This part takes 12 A from a terminal screw to a fixed contact. Datum: the screw's axis, and the front face of the pad on which the wire is clamped.

The M3 screw is tightened to 0.8 N m. The housing's groove is 7.5 wide and 1 deep, open upwards; the strip slides in from above and must grip there. The groove ends 3.4 below the axis, where a slot 6 wide and 1 deep leads on. Behind its middle, a way 4.2 wide, reaching 2.2 behind the pad's front, leaves room for a longer thread. Two lips in front of the groove leave a mouth 6.4 wide. Over the middle 4 mm of that mouth, no live metal may lie more than 3.5 above the axis, because of fingers.

A contact disc, 3.2 across, is welded on a face that looks right, 2 left of the axis, centred 6.9 below it and 5.2 behind the pad's front. It is pressed with about 1 N. The way for that end is 2 wide, from 3.1 to 1.1 left, and 7.5 deep. On one strip in five, a coil's leaf spring presses there instead. We need 1.5 million a year.

A thread, a contact and a barbed grip in one stamping suggest brass: C260 bends, taps and conducts well enough. It is 1 mm thick, from a progressive die, and silver-plated after the disc is welded.

The pad is 7.4 mm wide with four barbs of 0.15, so it measures 7.7 over them and bites into the 7.5 groove. Its upper end is cut back to 3.2 mm from the axis. Two ears remain at the sides, under the housing's lips.

An extruded collar doubles the thread to 2 mm, four turns. At 0.8 N m the screw pulls about 0.8 / (0.2 x 0.003) = 1,330 N, roughly 95 MPa of shear on 14 mm² of thread. The sheet sets the collar's width: 4 mm across, with a 2.5 mm tapping hole, it would take 15.3 mm³ with the pad, and the sheet holds only 12.6 mm³ inside that circle. So the collar is 3.6 mm across, with a 2.75 mm hole for a forming tap; that takes 8.5 of 10.2 mm³ and leaves a pilot hole of 1.5 mm.

Below the pad the strip necks to 3.5 mm², or 3.4 A/mm². It then turns back through 90° at 0.8 mm inside radius into a blade 4.2 mm wide, which leaves 0.5 mm round the disc.

CAD program (build123d, mm):

```python
"""Upper strip. Origin: the screw's axis at the pad's rear face; y is up, z to the front, and the datum face is at z = 1."""

from build123d import *

FIT = 0.1
BAY_W = 7.5
ROW_Z = 16.3
SCREW_D = 3
PAD_Y, PAD_W, PAD_HEEL, PAD_TOE, PAD_BARB, PAD_BARB_Y = 14, BAY_W - FIT, 3.4, 4.2, 0.15, 1.8
MOUTH_W = 6.4
ROOM_HALF = 3.2
STRIP_T, BEND_R, CORNER_R, COLLAR_D, COLLAR_H = 1, 0.8, 0.5, 3.6, 1
CONTACT_Y = 19.2
TIP_Z = 9.4
BLADE_X, BLADE_W, NECK_X = -3, 4.2, -0.6
FIXED_X, BLADE_H = BLADE_X + STRIP_T, CONTACT_Y + BLADE_W / 2 - PAD_Y


def blank(outline):
    """Sketches a punched outline of (x, y) or (x, y, corner radius) points."""
    shape = Polygon([p[:2] for p in outline], align=None, mode=Mode.PRIVATE).face()
    for x, y, radius in (p for p in outline if len(p) == 3):
        shape = shape.fillet_2d(radius, [shape.vertices().sort_by_distance((x, y))[0]])
    add(shape)


def barbed_edge(side):
    """Two barbs on a terminal pad's edge, which bite into its groove; the points run anticlockwise."""
    return [(side * (PAD_W / 2 + out), side * (y + along))
            for y in (-PAD_BARB_Y, PAD_BARB_Y) for along, out in ((-0.4, 0), (0, PAD_BARB), (0.4, 0))]


def strip_outline(blade_end, radius=()):
    """The upper fixed strip about its screw, with the blade reaching to blade_end."""
    side, end, waist = PAD_W / 2, PAD_TOE, -PAD_HEEL
    near, far = TIP_Z - ROW_Z + BLADE_W / 2, TIP_Z - ROW_Z - BLADE_W / 2
    return [(-side, end), *barbed_edge(-1), (-side, waist, CORNER_R), (NECK_X, waist, CORNER_R), (NECK_X, near, CORNER_R),
            (blade_end, near, *radius), (blade_end, far, *radius), (-BLADE_X - FIT, far, CORNER_R),
            (-BLADE_X - FIT, waist), (side, waist), *barbed_edge(1), (side, end)]


def toe_notch():
    """Between the two ears that lie under the housing's lips, the pad's toe is cut back out of a finger's reach."""
    half = [(MOUTH_W / 2, PAD_TOE), (MOUTH_W / 2 - (PAD_TOE - ROOM_HALF), ROOM_HALF, CORNER_R)]
    return half + [(-x, *rest) for x, *rest in half[::-1]]


root = FIXED_X + BEND_R
with BuildPart() as strip:
    with BuildSketch():
        blank(strip_outline(root) + toe_notch())
    extrude(amount=STRIP_T)
    bend = strip.faces().filter_by_position(Axis.X, root - 0.01, root + 0.01)
    revolve(bend, Axis((root, 0, -BEND_R), (0, -1, 0)), 90)
    extrude(strip.faces().sort_by(Axis.Z)[0], BLADE_H - STRIP_T - BEND_R)
    fillet(strip.edges().filter_by(Axis.X).group_by(Axis.Z)[0], CORNER_R)
    # Extruded collar with a 2.75 hole, in which a forming tap makes the M3 thread; the hole is drawn at the thread's 3
    Cylinder(COLLAR_D / 2, COLLAR_H, align=(Align.CENTER, Align.CENTER, Align.MAX))
    Hole(SCREW_D / 2)

result = strip.part
```
